This part is the minus contact at the rear of a row of button cells. A spring at the other end pushes the row against it with up to 2.2 N.

Datum: the top of the robot's deck, on the centre plane, at the front face of the chip socket. That face is 10.2 mm wide and 4.5 mm high, and can take glue. The cell's minus button is 8.6 mm across, with its axis 9.2 mm up. The cell's can is live plus and lies 0.4 mm ahead of the button's face.

The deck is open between two rails whose inner faces are 5.6 mm apart. Just ahead of the socket's face, each rail's top is flat for only the inner 0.26 mm; then comes the funnel of an unused contact, 1.5 mm wide. The minus wire, 0.8 mm over its insulation, comes up between the rails. A 0.45 mm ground lead runs down the socket side of the contact, 4.6 mm to the right of centre, and ends 4.6 mm up. Both are soldered on.

The robot vibrates whenever it runs. We build 20 a year, and the thinnest sheet the shop can cut is 0.3 mm.

Nothing here has to spring, so a flat plate will do, and being flat it keeps the 0.4 mm of air to the live can. Phosphor bronze 0.3 mm thick solders well and stays straight. Above the socket the push has a lever of 4.7 mm, so the stress is 2.2 x 4.7 / 0.114 = 91 MPa across the 7.6 mm width.

That width also lets the plate reach 1 mm over both rails. It stands on the inner 0.26 mm of each, and the rest is over the funnels; with only its own weight to bear, that is enough to set its height while the glue dries. It is full width for 4.5 mm, the whole height of the glue face, then tapers to 3 mm at 10.2 mm up, past the button's middle. The top corners are rounded.

Two tags keep the soldering off the contact area. One, 1.6 x 1.5 mm, hangs down between the rails for the minus wire. The other is 2 mm high and reaches 4.9 mm to the right, just ahead of the ground lead's lower end. Laser cutting gives the whole outline in one pass; then the plate is tinned.

CAD program (CadQuery, mm):

```python
"""Rear terminal. It stands on the deck's rails; one solder tag hangs between them, the other stands out to the right."""

import cadquery as cq

LAP = 2
STRIP = 0.3  # the thinnest sheet that the laser cuts
REAR_W, REAR_SHOULDER, REAR_TOP_W, REAR_H = 7.6, 4.5, 3, 10.2
REAR_TAG_W, REAR_TAG_L, REAR_EAR_Y = 1.6, 1.5, 4.9  # solder tags for the minus wire and for the ground lead


def mirrored(half):
    """A symmetric outline from the corners of its right half."""
    return half + [(-x, y) for x, y in reversed(half)]


outline = mirrored([(REAR_TAG_W / 2, -REAR_TAG_L), (REAR_TAG_W / 2, 0), (REAR_W / 2, 0), (REAR_W / 2, REAR_SHOULDER), (REAR_TOP_W / 2, REAR_H)])
plate = cq.Workplane("YZ").polyline(outline).close().extrude(STRIP).edges("|X").edges(">Z").fillet(REAR_TOP_W / 3)
ear = cq.Workplane("XY").box(STRIP, REAR_EAR_Y, LAP, centered=False).translate((0, -REAR_EAR_Y, REAR_SHOULDER))
terminal = plate.union(ear)

result = terminal
```
